- The drive-side end wall of a drum that stores about 500 m of 32 mm tether under water.
- Datum: the drum's axis. The barrel is steel, 768 mm outside, 8 mm wall, and is welded to this wall.
- The tether is wound out to 555 mm radius and must not climb over.
- The wound pack presses sideways with about 0.46 MPa at the barrel, falling to nothing at the outermost layer.
- Drive hub: a 340 mm face with six M12 clearance holes on a 300 mm circle. Its body, 240 mm across, passes through into the drum.
- The space inside the barrel must fill and drain freely.
- The welded drum is hot-dip galvanised, then painted.
- The tether's jacket is soft rubber.
- 10 a year.

The tether presses on everything between barrel and rim, so that ring stays closed. A window there would let the tether sink in and chafe. The plate is 1,180 mm across, which puts the rim 35 mm above the last layer, more than one tether thick.

For thickness I take a strip fixed at the barrel: 0.46 x 171² / 6, times 470/384 for the wider outside, is 2,700 N mm per mm. In 12 mm plate that is 113 MPa, a third of S355's yield. Steel suits the welded barrel and is cheap.

Openings lie only inside the barrel. Six 130 mm holes on a 540 mm circle let most of the liquid in and out, and a 240.5 mm bore passes the hub's body. Six M12 threads hold the hub. The disc is cut by laser, and the threads are made after welding and galvanising, when the heat has done its pulling and no zinc can fill them. The cut edges are broken by 0.4 mm by hand to spare the jacket.

The six large holes alone would not drain the drum. They reach out to 335 mm radius and the barrel's inside lies at 376 mm, so a pool 41 mm deep would stay in it, or 77 mm when the lowest point falls midway between two holes. Twelve more holes of 20 mm on a 720 mm circle, one outside each large hole and one midway between each two, let the rest out. With one of these turned lowest, only 6 mm stays, and 18 mm when the drum stops midway between two.

The part in OpenSCAD (millimetres):

```openscad
// Drum flange. On the winch drive's side.

$fn = 96;

DRUM_FLANGE_D = 1180;
DRUM_FLANGE_T = 12;
DRUM_EDGE = 0.4;  // the flanges' cut edges are broken by hand before welding, to spare the tether's jacket
eps = 0.01;

function polar(radius, degrees) = [radius * cos(degrees), radius * sin(degrees)];

// Points evenly spaced on a pitch circle.
function ring(diameter, count, first = 0) =
    [for (k = [0 : count - 1]) polar(diameter / 2, first + 360 * k / count)];

DRUM_SCREWS = ring(300, 6);
ORIGIN = [[0, 0]];

// A disc with both its edges broken.
module disc(diameter) {
    r = diameter / 2;
    rotate_extrude()
        polygon([
            [0, 0],
            [r - DRUM_EDGE, 0],
            [r, DRUM_EDGE],
            [r, DRUM_FLANGE_T - DRUM_EDGE],
            [r - DRUM_EDGE, DRUM_FLANGE_T],
            [0, DRUM_FLANGE_T]
        ]);
}

// Cutters for through holes, with both edges broken by the given amount.
module holes(points, diameter, edge = 0) {
    r = diameter / 2;
    for (p = points)
        translate(p)
            if (edge > 0)
                rotate_extrude()
                    polygon([
                        [0, -eps],
                        [r + edge + eps, -eps],
                        [r, edge],
                        [r, DRUM_FLANGE_T - edge],
                        [r + edge + eps, DRUM_FLANGE_T + eps],
                        [0, DRUM_FLANGE_T + eps]
                    ]);
            else
                translate([0, 0, -eps])
                    cylinder(r = r, h = DRUM_FLANGE_T + 2 * eps);
}

// Closed from the barrel to the rim, where the tether bears on it. The holes inside the barrel let the zinc and the sea in and out.
difference() {
    disc(DRUM_FLANGE_D, $fn = 180);
    union() {
        holes(ring(540, 6, 30), 130, DRUM_EDGE, $fn = 72);
        holes(ORIGIN, 240.5, DRUM_EDGE);
        holes(ring(720, 12), 20, DRUM_EDGE, $fn = 32);  // close to the barrel's wall, to drain it however the drum stops
        holes(DRUM_SCREWS, 12, $fn = 24);
    }
}
```
